The closing cam lifts a roller, and the roller's pin passes the force to a pair of links that close the breaker. This note covers that pin.

Everything on it is symmetrical about the cam's middle plane. From there outward come:
- the roller, 17.6 mm wide, on loose needles 15.8 mm long that run directly on the pin at 16 mm diameter;
- a guide link on each side, 5 mm thick with a 16 mm eye, its inner face at 9 mm, which swings on the pin;
- a knee link on each side, 5 mm thick with a 14 mm hole, its inner face at 14.5 mm. The knee links must stay fast on the pin and at their distance.

A finger on the cam shaft sweeps past 26 mm from the middle plane, so keep everything within 25 mm.

The main shaft's 770 N m, at a 55 mm lever, puts 14 kN on the roller, shared equally by the knee links. It lasts as long as the breaker is closed. Life is 10,000 operations; we build 400 a year.

Needles roll straight on this pin, so its surface must be as hard as a bearing ring, while the core has to bear bending. Case-hardened 16MnCr5 gives both. The pin is turned from bar, hardened and then ground.

The journal is 15.95 mm across and 29 mm long. It takes the roller and both guide links with 1.4 mm of side play in all. Each knee link carries 7 kN, 17 mm from the middle, and half the needle load acts back at about 4 mm. That leaves 7 kN × 13 mm = 91 N m, or 230 MPa in the journal.

At both ends the pin steps down to 14.02 mm, a press fit in the knee links. The 1 mm shoulders stop the links at 29 mm apart, so they cannot be pressed in against the guide links. Outside each link is a groove, 10 mm across, for a 1.2 mm clip, in case the press fit creeps. Overall length is 47 mm, so the ends stay 2.5 mm clear of the sweeping finger.

The part in build123d (millimetres):

```python
"""Knee pin."""

import math
from build123d import *

RUN = 0.05
PRESS = 0.02
LINK_PLATE_T = 5
JOURNAL_D = 16
NECK_D = 14
KNEE_LINK_GAP = 29


def outline(*corners):
    """A polygon. A corner is a point, (u, v), or, if it is rounded, (point, radius) or (u, v, radius)."""
    corners = [(c, 0) if isinstance(c, Vector) else c if isinstance(c[0], Vector) else (Vector(*c[:2]), sum(c[2:])) for c in corners]
    turns = []
    for k, (point, radius) in enumerate(corners):
        back, ahead = ((corners[n % len(corners)][0] - point).normalized() for n in (k - 1, k + 1))
        half = math.radians(back.get_angle(ahead)) / 2
        leg, crown = radius / math.tan(half), radius / math.sin(half) - radius
        turns.append([point + back * leg, point + (back + ahead).normalized() * crown, point + ahead * leg] if radius else [point])
    return closed(turns)


def closed(turns):
    """The face inside a chain of corners and three-point arcs that straight lines join."""
    arcs = [Edge.make_three_point_arc(*turn) for turn in turns if len(turn) == 3]
    lines = [Edge.make_line(a[-1], b[0]) for a, b in zip(turns, turns[1:] + turns[:1]) if (a[-1] - b[0]).length > 1e-6]
    with BuildSketch() as sketch:
        make_face(arcs + lines)
    return sketch.sketch


def turn(*profile, mode=Mode.ADD):
    """Revolves corners (radius, z) about z."""
    revolve(Plane.XZ * outline(*profile), Axis.Z, mode=mode)


def shaft(start, *steps, lead=0.5):
    """A stepped shaft along z; a step is (diameter, where it ends). lead is the chamfer of both ends, or one for each."""
    corners = []
    for (d, end), begin in zip(steps, [start] + [s[1] for s in steps]):
        corners += [(d / 2, begin), (d / 2, end)]
    (r0, z0), (r1, z1), (first, last) = corners[0], corners[-1], lead if isinstance(lead, tuple) else (lead, lead)
    turn((0, z0), (r0 - first, z0), (r0, z0 + first), *corners[1:-1], (r1, z1 - last), (r1 - last, z1), (0, z1))


CLIP = {8: (6, 12, 0.7), 10: (8, 16, 1), 12: (9, 24, 1), 14: (10, 20, 1.2), 16: (12, 23, 1.3)}  # by pin: groove, outside, thickness


def clip_groove(d, grip, play=RUN):
    """Steps of a pin: its shank through the grip, and the groove for its clip."""
    groove, _, clip = CLIP[d]
    return (d - play, grip + 0.2), (groove, grip + 0.25 + clip)


def necked_pin(gap, cheek, carried=0, *tail):
    """Its shoulders keep two pressed-on cheeks apart, with a clip outside each; a link that is carried, and a tail, lie toward +z."""
    (groove, _, clip), half, out = CLIP[NECK_D], gap / 2, gap / 2 + cheek
    with BuildPart() as part:
        shaft(-out - 4, (NECK_D - RUN, -out - 0.25 - clip), (groove, -out - 0.2), (NECK_D + PRESS, -half), (JOURNAL_D - RUN, half), (NECK_D + PRESS, out + 0.2),
              *clip_groove(NECK_D, out + carried)[not carried:], (NECK_D - RUN, out + carried + 4), *tail)
    return part.part


result = necked_pin(KNEE_LINK_GAP, LINK_PLATE_T)
```
